- Carries a 3 kg turbo pump, with a vacuum chamber clamped on top, inside a cabinet.
- Datum: pump axis and the underside of the pump (mm).
- Pump: base 100 in diameter, M5 threads on 70 × 44 (across × front to rear). An oil cover, 50 in diameter, hangs below it and must come off downward.
- Rear panel: inner face 119.5 behind the axis, M5 screws from outside at x = ±65, 15 below the datum.
- Leg: upright face 60.5 in front of the axis, M5 screws from the front at x = ±65, 15 below.
- Fan on the rear panel: its lower edge is 4 above the datum. A grip housing begins 51 below.
- A 5 mm wire bundle runs front to rear at x = −64.5 and is tied 31.5 in front of the axis and 83.5 behind it.
- Load at the flange, 172 above: 100 N down, 150 N sideways in any direction.
- 300 a year; hidden, dry.

Sideways pull governs this shelf: 150 N × 172 mm = 25.8 Nm tries to tilt the pump. A flat 2.5 mm plate, 116 mm wide beside the oil cover's hole, has a section modulus of 121 mm³ and would see 213 MPa, about where mild sheet yields.

So all four edges are folded down 24 mm. The side folds raise the modulus to about 800 mm³. Even if the whole moment bent that section, the stress would be 32 MPa. Sag under the chamber is still to be tested.

The shelf measures 170 × 180 mm and fills the space between rear panel and leg. Its front and rear folds have holes for pressed-in M5 nuts, since their screws come from outside.

A 54 mm hole lets the oil cover through with 2 mm all round and leaves over 11 mm of steel to the pump's screws. Two pairs of slots hold the wire ties. The part is lasered and bent from DC01, then zinc plated against rust.

The model, in FreeCAD:

```python
"""Turbo shelf, modelled upside down: z = 0 is the top face, under the pump, and the folds point up.

The origin is the middle of the plate, 29.5 behind the pump axis. Y points to the rear; x runs opposite to the brief's.
"""

import FreeCAD as App
import Part
from FreeCAD import Vector

DEPTH = 585
SHEET = 1.5
FOLD = 24
TURBO_X = -45.5
TURBO_Y = 171.5
SHELF, SHELF_T, SHELF_PITCH, SHELF_IN, BASE_PITCH, SERVICE_HOLE = (170, 180), 2.5, 130, 15, (70, 44), 54
SHELF_Y = DEPTH / 2 - SHEET - SHELF[1] / 2
DECK_X = -110
SHELF_TIES = {"deck 1": (DECK_X, 140, 90), "deck 2": (DECK_X, 255, 90)}
TIE_SLOT = (6, 3)
TIE_PITCH = 8
CLEAR, CLINCH = {2.5: 2.9, 3: 3.4, 4: 4.5, 5: 5.5, 6: 6.6}, {3: (4.2, 6.3, 1.5), 4: (5.4, 7.9, 2), 5: (6.4, 8.7, 2)}

Z_AXIS = Vector(0, 0, 1)


def grid(pitch, at=(0, 0), z=0):
    return [Vector(at[0] + i * pitch[0] / 2, at[1] + j * pitch[1] / 2, z) for i in (-1, 1) for j in (-1, 1)]


def holes(places, d, depth, direction=Z_AXIS):
    return [Part.makeCylinder(d / 2, depth, place, direction) for place in places]


def rounded_block(width, length, bottom, top, r):
    """A block along Y with its two long bottom edges rounded."""
    block = Part.makeBox(width, length, top - bottom, Vector(-width / 2, -length / 2, bottom))
    edges = [e for e in block.Edges
             if abs(e.CenterOfMass.z - bottom) < 1e-6 and abs(e.CenterOfMass.y) < 1e-6]
    return block.makeFillet(r, edges)


def channel(width, length, fold, t, r):
    outer = rounded_block(width, length, 0, fold, r + t)
    inner = rounded_block(width - 2 * t, length, t, fold, r)
    return outer.cut(inner)


def tie_slots(places, t):
    length, width = TIE_SLOT
    r = width / 2
    x = length / 2 - r
    outline = Part.Wire([
        Part.LineSegment(Vector(-x, -r, 0), Vector(x, -r, 0)).toShape(),
        Part.Arc(Vector(x, -r, 0), Vector(x + r, 0, 0), Vector(x, r, 0)).toShape(),
        Part.LineSegment(Vector(x, r, 0), Vector(-x, r, 0)).toShape(),
        Part.Arc(Vector(-x, r, 0), Vector(-x - r, 0, 0), Vector(-x, -r, 0)).toShape(),
    ])
    slot = Part.Face(outline).extrude(Vector(0, 0, t))
    return [
        slot.translated(Vector(0, s * TIE_PITCH / 2, 0)).rotated(Vector(), Z_AXIS, heading).translated(place)
        for place, heading in places
        for s in (-1, 1)
    ]


def pan(width, height, t):
    """A panel on z = 0 with all four edges folded up."""
    sides = channel(width, height - 4 * t, FOLD, t, t)
    ends = channel(height, width - 4 * t, FOLD, t, t).rotated(Vector(), Z_AXIS, 90)
    return sides.fuse(ends).removeSplitter()


SHELF_X = [s * SHELF_PITCH / 2 for s in (-1, 1)]

under_pump = (0, TURBO_Y - SHELF_Y)
cutters = holes([Vector(*under_pump, 0)], SERVICE_HOLE, SHELF_T)
cutters += holes(grid(BASE_PITCH, under_pump), CLEAR[5], SHELF_T)
for s in (-1, 1):
    shelf_screws = [Vector(x, s * SHELF[1] / 2, SHELF_IN) for x in SHELF_X]
    cutters += holes(shelf_screws, CLINCH[5][0], 2 * SHELF_T, Vector(0, -s, 0))
cutters += tie_slots([(Vector(TURBO_X - x, y - SHELF_Y, 0), heading) for x, y, heading in SHELF_TIES.values()], SHELF_T)

result = pan(*SHELF, SHELF_T).cut(cutters)
Part.show(result)
```
